This part closes the right side of a robot's upper arm round the elbow, where the wiring loops from one link to the next.

Datum: the elbow axis (x forward, y up) and the arm's middle plane (z).

- Joint face at z = 79, from x = −116 onward, where the arm steps up to its full width.
- M3 threads at (60, −9), (9, −60), (−41, −48), (−89, −25), (−89, 72), (−38, 66) and (25, 56).
- A gasket, 1.2 mm when squeezed, lies between. In it a steel ring, 5 mm across and 1.2 mm thick, lies round each screw. The cover seats on these rings and is earthed through them and the screws, so its seats stay free of paint.
- The arm's outside must run on without a break: y −39 to 86 at x = −90, −55 to 80 at −52, −68 to 74 at −20, then a round end at x = 70. Its outer face is at z = 95 at x = −90 and at 99 from x = −52.
- Inside, a cable clamp turns about the axis within 31 mm radius, its top at z = 93.
- IP65, knocks in handling. 300 a year.

The outside is a given curved surface, and the wiring needs nearly all the room beneath it. That calls for a thin shell, which sand casting in A356 gives at 300 a year without a permanent die.

The wall is 4 mm. Under the outer face at z = 99 this puts the inside at 95, about 2 mm over the turning clamp. The edges have 1.3° of draft, and a 0.6 mm seam stays open at the arm's step, so the cover seats on the rings in its gasket and not on the step.

One flat face is milled for the gasket. The seven screws stand in 6 mm wide recesses with 3.5 mm of metal under the heads and about 3 mm of wall round them. Each recess runs out to the rim, so it forms no closed pocket on the outside, and the screw holes stay outside the hollow.

The part in FreeCAD (millimetres):

```python
"""Upper arm cover right. X is measured from the shoulder axis here: the elbow axis, the brief's datum, is at x = 310."""

import math
import FreeCAD as App
import Part
from FreeCAD import Vector

# x, y0, y1, half width and n of each outline
ARM_SKIN = ((-86, -86, 88, 54, 6), (30, -82, 93, 54, 6), (58, -67, 95, 54, 6), (86, -46, 94, 54, 5.5), (116, -32, 92, 55, 5), (133, -29, 91, 58.5, 5),
            (156, -28, 90, 72, 5), (184, -30, 89, 86, 5), (220, -39, 86, 95, 5), (258, -55, 80, 99, 5.5), (290, -68, 74, 99, 6), (380, -70, 70, 99, 6))
START, END = 86, 70  # length over which that end is rounded off
DRAFT = 1.3  # degrees, on all cast faces
SLOPE = math.tan(math.radians(DRAFT))
CLEARANCE, COUNTERBORE = 3.4, 6  # M3
GASKET_GAP = 1.2
COVER_WALL, COVER_SEAM = 4, 0.6
LEVEL, STEP = 79, 194
SCREWS = ((370, -9), (319, -60), (269, -48), (221, -25), (221, 72), (272, 66), (335, 56))
NOTCHES = (-10, -80, -112, -90, 90, 80, 62)
COVER_FLOOR, RECESS_WALL = 3.5, 3  # under and round the heads of their screws
NOTCH_RUN = 16


def prism(points, direction):
    return Part.Face(Part.makePolygon(points + points[:1])).extrude(direction)


def tongue(point, angle, d, z0, z1, slope=0):
    """Round at the point and running out at that angle."""
    r0 = d / 2
    r1 = r0 + slope * (z1 - z0)
    half = [Vector(0, 0, z0), Vector(0, r0, z0), Vector(0, r1, z1), Vector(0, 0, z1)]
    tip = Part.Face(Part.makePolygon(half + half[:1])).revolve(Vector(0, 0, 0), Vector(0, 0, 1), 180)
    run = prism([Vector(0, -r0, z0), Vector(0, r0, z0), Vector(0, r1, z1), Vector(0, -r1, z1)], Vector(NOTCH_RUN, 0, 0))
    solid = tip.fuse(run).removeSplitter()
    solid.rotate(Vector(0, 0, 0), Vector(0, 0, 1), angle)
    solid.translate(Vector(point[0], point[1], 0))
    return solid


def over_joint(lift, inset):
    """All that lies over the cover's joint face and past its step, with a drafted end."""
    x, far, high = STEP + inset, STEP + 400, 80
    points = [(x, lift), (far, lift), (far, high), (x + SLOPE * (high - lift), high)]
    return prism([Vector(px, -200, LEVEL + pz) for px, pz in points], Vector(0, 400, 0))


def spline(points, start, end):
    """A cubic through 17 points at even parameters, with these derivatives at its ends."""
    poles = [points[0], points[0] + start / 3, *points[1:-1], points[-1] - end / 3, points[-1]]
    for _ in range(40):  # settles on the poles that give the points
        poles[2] = (points[1] * 12 - poles[1] * 3 - poles[3] * 2) / 7
        for k in range(3, 16):
            poles[k] = (points[k - 1] * 6 - poles[k - 1] - poles[k + 1]) / 4
        poles[16] = (points[15] * 12 - poles[15] * 2 - poles[17] * 3) / 7
    curve = Part.BSplineCurve()
    curve.buildFromPolesMultsKnots(poles, [4] + [1] * 15 + [4], [float(k) for k in range(17)], False, 3)
    return curve.toShape()


def outline(slope, x, y0, y1, half_width, n):
    """The outline across X at x. n: 2 an ellipse, 6 nearly square. Both halves lean in from the parting at z = 0 by slope, the draft."""
    y, half, edges = (y0 + y1) / 2, (y1 - y0) / 2, []
    lean = min(slope * half_width, 0.6 * half)
    for high in (half_width, -half_width):
        fine = []
        for k in range(401):
            t = k * math.pi / 400
            rise = abs(math.sin(t)) ** (2 / n) if 0 < k < 400 else 0
            across = math.copysign(abs(math.cos(t)) ** (2 / n), math.cos(t))
            fine.append(Vector(x, y + (half - lean * rise) * across, high * rise))
        run = [0]
        for a, b in zip(fine, fine[1:]):
            run.append(run[-1] + (b - a).Length)
        points, i = [fine[0]], 0
        for k in range(1, 16):
            s = run[-1] * k / 16
            while run[i + 1] <= s:
                i += 1
            points.append(fine[i] + (fine[i + 1] - fine[i]) * ((s - run[i]) / (run[i + 1] - run[i])))
        points.append(fine[-1])
        start, end = [Vector(0, -lean, way * high).normalize() * (run[-1] / 16) for way in (1, -1)]
        edges.append(spline(points, start, end))
    return Part.Wire(edges)


def rounded(row, depth):
    """Rows that close an end over depth, as a barrel about Z."""
    x, y0, y1, half_width, n = row
    y, out = (y0 + y1) / 2, []
    for f in (0.12, 0.2, 0.3, 0.4, 0.5, 0.6, 0.7, 0.8, 0.87, 0.93, 0.97, 0.99, 1):
        out.append((x + depth * (1 - math.sqrt(1 - f * f)), y + (y0 - y) * f, y + (y1 - y) * f, half_width * (1 - (1 - f) ** 4 * 1.3), n))
    return out


def even(rows):
    """Rows at even steps, on curves that pass through the given ones and never overshoot them."""
    steps = [math.hypot(b[0] - a[0], max(abs(v - u) for u, v in zip(a[1:4], b[1:4]))) for a, b in zip(rows, rows[1:])]
    rates = [[(v - u) / h for u, v in zip(a, b)] for a, b, h in zip(rows, rows[1:], steps)]
    slopes = [rates[0], *([2 * p * q / (p + q) if p * q > 0 else 0 for p, q in zip(a, b)] for a, b in zip(rates, rates[1:])), rates[-1]]
    out, count = [], min(max(round(sum(steps) / 15), 20), 40)
    for i in range(count):
        s, k = i * sum(steps) / (count - 1), 0
        while k < len(steps) - 1 and s > steps[k]:
            s, k = s - steps[k], k + 1
        t, h = s / steps[k], steps[k]
        out.append([(1 + 2 * t) * (1 - t) ** 2 * a + t * (1 - t) ** 2 * h * p + t * t * (3 - 2 * t) * b + t * t * (t - 1) * h * q
                    for a, b, p, q in zip(rows[k], rows[k + 1], slopes[k], slopes[k + 1])])
    return out


def neighbours(rows):
    return [(rows[max(k - 1, 0)], rows[min(k + 1, len(rows) - 1)]) for k in range(len(rows))]


def lofted(skin, wall=0):
    """A smooth solid along X through a skin's rows; with wall, the room inside it."""
    rows = [(r[0], *(r[i] + way * wall * min(math.hypot(1, (b[i] - a[i]) / (b[0] - a[0])), 1.6) for i, way in ((1, 1), (2, -1), (3, -1))), r[4])
            for r, (a, b) in zip(skin, neighbours(skin))]
    for way, depth in ((1, START), (-1, END)):
        first, *rest = rows[::way]
        rows = (rounded((first[0] + way * wall, *first[1:]), way * (depth - wall)) + rest)[::way]
    rows = even(rows)
    steep = [min(math.hypot(1, max(abs(b[1] - a[1]), abs(b[2] - a[2])) / (b[0] - a[0])), 4) for a, b in neighbours(rows)]
    return Part.makeLoft([outline(SLOPE * s, *r) for r, s in zip(rows, steep)], True, False, False, 8)


def cover_outside():
    return lofted(ARM_SKIN).common(over_joint(GASKET_GAP, COVER_SEAM))


def cover_room():
    room = lofted(ARM_SKIN, COVER_WALL).common(over_joint(GASKET_GAP - 1, COVER_SEAM + COVER_WALL))
    wide = COUNTERBORE + 2 * RECESS_WALL
    return room.cut([tongue(point, angle, wide, LEVEL - 5, LEVEL + 60, SLOPE) for point, angle in zip(SCREWS, NOTCHES)])


def cover():
    shell = cover_outside().cut(cover_room())
    seat = LEVEL + GASKET_GAP + COVER_FLOOR
    high = max(row[3] for row in ARM_SKIN) - LEVEL - COVER_FLOOR
    # screw recesses
    shell = shell.cut([tongue(point, angle, COUNTERBORE, seat, seat + high + 0.2) for point, angle in zip(SCREWS, NOTCHES)])
    # screw holes
    return shell.cut([Part.makeCylinder(CLEARANCE / 2, COVER_FLOOR + 1.2, Vector(x, y, seat - COVER_FLOOR - 1)) for x, y in SCREWS])


result = cover()
Part.show(result)
```
